In each foot of a walking toy, a steel link must pivot freely on an upright flange of the sole, swinging ±9° about once a second with up to 5 N along the link. The flange is 0.6 mm thick with a 2.05 mm hole; the link lies against its inner side, 0.8 mm thick, with a 3.0 mm hole in an eye 5.6 mm across, and the next flange is 11.2 mm away. The yearly need is 400,000, and the joint gets no care after sale.

The link must turn, yet the pivot has to be fixed in thin sheet. A stepped rivet does both. Its shoulder is 2.9 mm across and 1.0 mm long, 0.2 mm more than the link's thickness. When the tail is set, the flange is clamped against the shoulder and the link stays free.

The tail is 2.0 mm and is spread to 2.9 mm behind the flange. The head is 5 mm across and 0.8 mm high. It overlaps the link's hole by 1 mm all round, so the link can't work off.

Strength is no issue: 5 N on 2.9 x 0.8 mm is about 2 MPa. The sizes follow from the holes. At 400,000 a year the form suits cold heading, in C10C, which also spreads without cracking when it is set. Zinc plating keeps rust away.

CAD program (CadQuery, mm):

```python
"""Ankle rivet."""

import cadquery as cq

SEAT_PLAY = 0.1  # a side, for the link between flange and head
SOLE_T = 0.6
TAIL_D, TAIL_HEAD_D, TAIL_HEAD_H = 1.6, 2.3, 0.4
ROD_D = 2.9
LEVER_T = 0.8
RIVET_D = ROD_D
RIVET_HEAD_D = 5
RIVET_HEAD_H = 0.8
RIVET_TAIL_D = 2


def turned(*points):
    """A solid of revolution about Z from (diameter, z) corners."""
    return (
        cq.Workplane("XZ")
        .polyline([(d / 2, z) for d, z in points])
        .close()
        .revolve(360, (0, 0, 0), (0, 1, 0))
    )


def hollow_rivet(d, bore, grip, head_d, head_h, staked):
    """The corners of a tube's end that hangs from z = 0, spread to a head or still straight."""
    if staked:
        return [(d, 0), (d, -grip), (head_d, -grip), (head_d, -grip - head_h), (bore, -grip - head_h)]
    end = -grip - head_h * (head_d**2 - bore**2) / (d**2 - bore**2)
    return [(d, 0), (d, end), (bore, end)]


def tail(grip, staked, d=TAIL_D, head_d=TAIL_HEAD_D):
    """The corners of a rivet's tail under z = 0."""
    return hollow_rivet(d, 0, grip, head_d, TAIL_HEAD_H, staked)


def shoulder_rivet(d, under, head_d, staked):
    """The corners of a rivet whose tail is set in a flange of the sole, under z = 0."""
    return [
        (0, under + RIVET_HEAD_H),
        (head_d - 0.6, under + RIVET_HEAD_H),
        (head_d, under + RIVET_HEAD_H - 0.3),
        (head_d, under),
        (d, under),
        (d, 0),
        *tail(SOLE_T, staked, RIVET_TAIL_D, RIVET_D),
    ]


def rivet_profile(staked):  # holds the link on the inner flange
    return shoulder_rivet(RIVET_D, LEVER_T + 2 * SEAT_PLAY, RIVET_HEAD_D, staked)


staked = True

result = turned(*rivet_profile(staked))
```
